Under the neck bearing of a tabletop robot we need one piece that clamps the bearing's outer ring, holds the turning servo and stops the head at 50° each way.

Datum: the turning axis and the ring's underside; x right, y rear. The ring is 37 mm outside, 29.3 inside, with 0.3 chamfers on its outer edges. The deck round it has pilot holes for 2.9 × 22 mm screws at (19, 13), (−19, 13) and (0, −23), and its face is 0.4 above datum. That face is the floor of a recess 1.9 deep, which follows the mount's outline with 0.2 a side and so places it. The deck's two legs fill the room beyond x = ±19.5 for y below −13.

The servo's shaft is on the axis. Its case spans x = −6.1 to 16.7 and is 12.4 wide; the upper faces of its lugs must lie 16 below datum, with screw holes at x = −8.5 and 19.2. Inside turns a hub of 14 mm radius with a lug out to 16.6, 12° to either side of +x, 0.5 to 4.6 below datum. The servo's horn reaches 7.2 below and, toward −x, 16.4 from the axis; it turns with the hub. The heads of the hub's three screws reach 7 below, within 11.8 of the axis.

Against a stop: 0.5 N·m. For 20 robots a year.

Ring and servo lugs are 16 mm apart, so the mount is a 16 mm high cup of 21 mm radius, printed in PLA on the face that takes the lugs. That face then comes out flat and sets the servo's height.

The chamber at the top has a radius of 17 mm and is 7.5 deep, enough for hub and horn. The wall left outside it presses on the outer ring from 17 to 18.2 mm, where the ring's chamfer begins, and never touches the inner one. At the window's two far corners, 18.1 mm from the axis, only 0.1 mm of that width is left; away from the window it is whole. Round lobes of 3.6 mm radius carry the three screws and the far lug screw, and the outline keeps clear of the deck's legs.

A window passes the servo's case with 0.2 mm a side. The lug pilots go 7 mm into an 8.5 mm floor.

Two blocks in the chamber begin at ±62°, where the hub's lug meets them after 50°. They grow out of both wall and floor. 0.5 N·m at 15.5 mm is 32 N, under 4 MPa on the touching faces.

The part in build123d (millimetres):

```python
"""Servo mount. Clamps the bearing's outer ring from below, holds the pan servo, and carries the two pan stops.

The ring's underside, the brief's datum, lies at z = -32.5 (RACE_LOW); x and y are the brief's.
"""

from build123d import *

X = Vector(1, 0, 0)
Z = Vector(0, 0, 1)
CUT, UPWARD = Mode.SUBTRACT, (Align.CENTER, Align.CENTER, Align.MIN)
PILOT_CLEAR = 3.2
SMALL_PILOT, SMALL_PILOT_DEPTH = 1.6, 7  # for 2 mm screws
PLAY = 0.2  # a side, round printed pieces
NECK_W, NECK_NEAR, NECK_FAR, NECK_BACK, NECK_CAP = NECK_CASE = 12.4, 6.1, 16.7, 18.5, 9.9  # MG90S
LUG_T = 2.5
LUG_HOLES = (-8.5, 19.2)
HORN_TOP = 15.9
HORN_SINK = 2
DECK_Z = -23.5
DECK_LIP = 2
RACE_W = 7
RACE_LOW = DECK_Z - DECK_LIP - RACE_W
SHOULDER_D = 28
HUB_FLANGE = 4.6
HUB_LOW = RACE_LOW - HUB_FLANGE
MOUNT_R = 21
ROOM_R = 17
ROOM_H = 7.5
MOUNT_LOBE = 3.6
MOUNT_SCREWS = [(19, 13), (-19, 13), (0, -23)]
PAN_STOP = 50
PAN_LUG = 12
PAN_BLOCK = 28


def level(z):
    return Plane.XY.offset(z)


def facing(at, out, along=None):
    """A place whose z points out of the work."""
    return Location(Plane(origin=at, x_dir=along, z_dir=out))


def point(place, x=0, y=0, z=0):
    return (place * Pos(x, y, z)).position


def span(u0, u1, v0, v1, r=0):
    """A rectangle between its sides."""
    with BuildSketch(mode=Mode.PRIVATE) as shape:
        with Locations(((u0 + u1) / 2, (v0 + v1) / 2)):
            Rectangle(abs(u1 - u0), abs(v1 - v0))
        if r:
            fillet(shape.vertices(), r)
    return shape.sketch


def sector(inner, outer, start, end):
    """Part of a ring, between two angles."""
    arcs = [[Vector(r, 0).rotate(Axis.Z, a) for a in (start, (start + end) / 2, end)] for r in (inner, outer)]
    with BuildSketch(mode=Mode.PRIVATE) as shape:
        with BuildLine():
            for arc in arcs:
                ThreePointArc(*arc)
            for k in (0, -1):
                Line(arcs[0][k], arcs[1][k])
        make_face()
    return shape.sketch


def holes(table, tip=0):
    """Cuts flat-bottomed holes (mouth, direction, diameter, depth) in the part that is being built."""
    for at, way, d, depth in table:
        with Locations(facing(at, way)):
            Cylinder(d / 2, depth, align=UPWARD, mode=CUT)
            if tip:
                with Locations((0, 0, depth)):
                    Cone(d / 2, 0, tip * d, align=UPWARD, mode=CUT)


def drill(table):
    """The same, ending in the point of a 118 degree drill."""
    holes(table, 0.3)


def lug_pilots(servo, z=0, way=-1):
    """The two holes for a servo's lug screws."""
    return [(point(servo, x, 0, z), Plane(servo).z_dir * way, SMALL_PILOT, SMALL_PILOT_DEPTH) for x in LUG_HOLES]


PAN_SERVO = facing((0, 0, HUB_LOW + HORN_SINK - HORN_TOP), Z, X)
MOUNT_LOW, STOP_TOP = PAN_SERVO.position.Z + LUG_T, RACE_LOW - 0.5
MOUNT_DRILLED = lug_pilots(PAN_SERVO, LUG_T, 1)


def mount_outline(play=0):
    with BuildSketch(mode=Mode.PRIVATE) as outline:
        Circle(MOUNT_R + play)
        with Locations(MOUNT_SCREWS + [(LUG_HOLES[1], 0)]):
            Circle(MOUNT_LOBE + play)
    return outline.sketch


window = span(-NECK_NEAR - PLAY, NECK_FAR + PLAY, -NECK_W / 2 - PLAY, NECK_W / 2 + PLAY)
with BuildPart() as mount:
    with BuildSketch(level(MOUNT_LOW)):
        add(mount_outline())
        add(window, mode=CUT)
    extrude(amount=RACE_LOW - MOUNT_LOW)
    with BuildSketch(level(RACE_LOW)):  # room for the hub and the horn
        Circle(ROOM_R)
    extrude(amount=-ROOM_H, mode=CUT)
    with BuildSketch(level(STOP_TOP)):  # stop blocks
        add(sector(SHOULDER_D / 2 + 2 * PLAY, ROOM_R + 1, PAN_STOP + PAN_LUG, PAN_STOP + PAN_LUG + PAN_BLOCK))
        mirror(about=Plane.XZ)
    extrude(amount=RACE_LOW - ROOM_H - STOP_TOP)
    holes([((x, y, MOUNT_LOW), Z, PILOT_CLEAR, RACE_LOW - MOUNT_LOW) for x, y in MOUNT_SCREWS])
    drill(MOUNT_DRILLED)

result = mount.part
```
